Seal the filler of a 20 L spray tank. The tank's neck ends in a flat rim, 115 mm outside and 110.6 mm inside. A screw cap goes over it. Inside the cap, the flat ceiling is bounded by a wall 115.6 mm across, and the thread below that has a 116.2 mm bore. When the cap is hand tight, its ceiling stands 1.7 mm above the rim.

The cap comes off at every refill, so whatever seals it must stay in the cap and not drop into the tank or the field. A dished part of the ceiling, 84 mm across, hangs down in the middle and must stay free, as it has the air vent. The liquid is water with farm chemicals, and it sloshes. The rim is moulded plastic and not perfectly flat. We need 1,500 a year, plus spares.

A rim that isn't quite flat needs a soft seal, and hand force is all there is to squeeze it. Closed-cell foam suits both, and a flat ring is punched from sheet with a simple steel-rule die.

I take 2.5 mm sheet. Squeezed to 1.7 mm, it gives up 32 % of its thickness, which leaves it some spring to follow the rim's errors.

The ring is 116.8 mm outside. That is larger than the cap's wall and its thread, so once pushed in it stays there without glue, and a worn one can still be pulled out. The bore is 104 mm: 3.3 mm inside the rim's inner edge all round, so a ring that sits a little off centre still covers the rim, and 10 mm clear of the dish.

CAD program (build123d, mm):

```python
"""Cap gasket."""

from functools import cache
from build123d import *

NECK_D = 115
CAP_BORE = 116.2
GASKET_T = 2.5
CAP_GASKET = (CAP_BORE + 0.6, NECK_D - 11)  # larger than the cap's thread, which keeps it in


def disc(diameter, x=0, y=0):
    return Pos(x, y) * Face(Wire.make_circle(diameter / 2))


def ring(outside, bore, height):
    with BuildPart() as part:
        extrude(disc(outside), amount=height)
        extrude(disc(bore), amount=height, mode=Mode.SUBTRACT)
    return part.part


@cache
def make_cap_gasket():
    return ring(*CAP_GASKET, GASKET_T)


result = make_cap_gasket()
```
